- Job: carry the gear rack of a 6 m robot track and give one guide rail a straight edge to lie against.
- Datum: y = 0 is the rail's inner edge, with y pointing away from the rail; z = 0 is the flat land on the welded bed that carries this part. The land is 30 mm wide (y = 0 to 30) and 6,000 mm long.
- Rail: its side spans z = -5 to 25 and is pushed against this part.
- Rack: three lengths at 1,998 mm pitch, centred on the bed, underside at z = 18, back at y = 0. Each has ten M10 screws, 200 mm apart, and two 8 mm dowels 800 mm either side of its middle, all at y = 15. The screws reach 15 mm below the rack.
- Load: 17 kN along the bed and 6 kN toward the rail, from one pinion.
- The welded bed is straight only to 2 mm either way. Rail and rack need a true line.
- 200 a year.

Rail and rack both take their line from this part, so its two working faces must be cut after all welding is done. It is S235 flat bar, sawn to 6,000 mm and welded to the bed. After stress relief its top and its rail side are milled. The bar starts 5 mm oversize on both faces, which covers the bed's 2 mm error either way.

Finished, it is 25 mm wide and 18 mm high. The width leaves 5 mm of the land free for a weld along the far side; a bead on the rail side would hold the rail off. The height takes the screws' full 15 mm and keeps their tips off the land.

Thirty M10 threads and six 8 mm reamed holes go right through. At about 25 kN preload and 0.12 friction, ten screws hold 30 kN against the 17 kN along the bed, before the dowels help.

The model, in FreeCAD:

```python
"""Rack shoulder. Carries the rack; the near rail lies against its face at y = 0. It is welded along its other side."""

import math
import FreeCAD as App
import Part
from FreeCAD import Vector

BED_L = 6000
SEAT_IN = 200
BED_STOCK = 5  # milled off the faces that carry and locate rails and rack, on the welded bed
RAIL_IN = 230
MODULE = 4
TOOTH_PITCH = math.pi * MODULE
RACK_TEETH = 159
RACK_L = RACK_TEETH * TOOTH_PITCH
RACK_X = [BED_L / 2 + k * RACK_L for k in (-1, 0, 1)]
SHOULDER_W, SHOULDER_H = 30 - BED_STOCK, 23 - BED_STOCK
RACK_SCREW_Y = (SEAT_IN + RAIL_IN) / 2
RACK_SCREW_X = range(-900, 901, 200)
RACK_DOWEL_X = (-800, 800)

# M10 tapped holes for the rack screws, 8 mm reamed holes for the dowels
SHOULDER_HOLES = [Part.makeCylinder(10 / 2, SHOULDER_H, Vector(at + x - BED_L / 2, RAIL_IN - RACK_SCREW_Y, 0)) for at in RACK_X for x in RACK_SCREW_X]
SHOULDER_HOLES += [Part.makeCylinder(8 / 2, SHOULDER_H, Vector(at + x - BED_L / 2, RAIL_IN - RACK_SCREW_Y, 0)) for at in RACK_X for x in RACK_DOWEL_X]

shoulder = Part.makeBox(BED_L, SHOULDER_W, SHOULDER_H, Vector(-BED_L / 2, 0, 0))
shoulder = shoulder.cut(SHOULDER_HOLES)

result = shoulder
Part.show(result)
```
